A strapped-on battery of 290 g must not slide on the smooth top plate of an acrobatic quadcopter, which pulls up to 7.3 g and so presses it down with 21 N. The pad lies on that plate, whose half width is 14.2 mm at its narrowest. Measured from the craft's centre, 6 mm flush screw heads at (±24.8, ±13.1) and (77.5, ±12.1) must stay free for a key, and a camera mount ends at x -33.6 near the middle and at -30.3 beyond 10 mm off centre. A coloured accent, 1.5 mm thick, is stuck to the plate from x -8.4 to 16.8, up to 4.3 mm off centre, and should remain visible and unloaded. Yearly need: 2,000.

Grip and a little give are all that is asked, so this is 2 mm rubber sheet, die-cut in one stroke with its opening.

It runs from about x -30 to 71, so that the pack can be shifted to balance the craft. The outline swells to about 12 mm off centre ahead of the middle screws and draws in to about 6 mm beside them. Every screw head stays at least 2.5 mm clear, and the plate comes off without peeling the pad.

The opening surrounds the accent, which lies 0.5 mm below the pad's surface and carries nothing. The bands around the opening are about 3 mm wide at the narrowest, so the piece can still be handled and laid down without tearing.

The part in build123d (millimetres):

```python
"""Battery pad."""

import math
from build123d import *

PAD_T = 2
PAD_EDGE = [(-31, 0, 0.8), (-22, 4.6, 10), (-4, 8, 20), (17.5, 12.2, 0.8), (18.8, 7.2, 1), (29.5, 4.8, 4), (39, 7.8, 0.8), (40.5, 3.6, 1), (53.5, 2.9, 3),
            (65.5, 9.6, 3), (72, 10.4, 0.5), (62.5, 0, 1)]
PAD_OPENING = [(-22, 0, 0.5), (-3, 4.2, 20), (13, 7.8, 0.8), (17, 4, 4), (29.5, 1.6, 3), (35.5, 3.6, 0.8), (38.3, 0, 1)]


def outline(corners, plane=Plane.XY):
    """A face through corners (u, v) or (u, v, radius)."""
    points, edges, ends = [Vector(c[0], c[1]) for c in corners], [], []
    for k, (corner, here) in enumerate(zip(corners, points)):
        if len(corner) < 3:
            ends.append((here, here))
            continue
        back, on = (points[k - 1] - here).normalized(), (points[(k + 1) % len(points)] - here).normalized()
        half = math.acos(back.dot(on)) / 2
        reach = corner[2] / math.tan(half)
        ends.append((here + back * reach, here + on * reach))
        edges.append(Edge.make_three_point_arc(ends[-1][0], here + (back + on).normalized() * (corner[2] / math.sin(half) - corner[2]), ends[-1][1]))
    edges += [Edge.make_line(a[1], b[0]) for a, b in zip(ends, ends[1:] + ends[:1])]
    face = Face(Wire(edges))
    return plane * (face if face.normal_at().Z > 0 else -face)


def symmetric(half):
    """The whole outline from the half on one side of the u axis."""
    return [*half, *((c[0], -c[1], *c[2:]) for c in reversed(half) if c[1])]


with BuildPart() as pad:
    extrude(outline(symmetric(PAD_EDGE)), PAD_T)
    extrude(outline(symmetric(PAD_OPENING)), PAD_T, mode=Mode.SUBTRACT)

result = pad.part
```
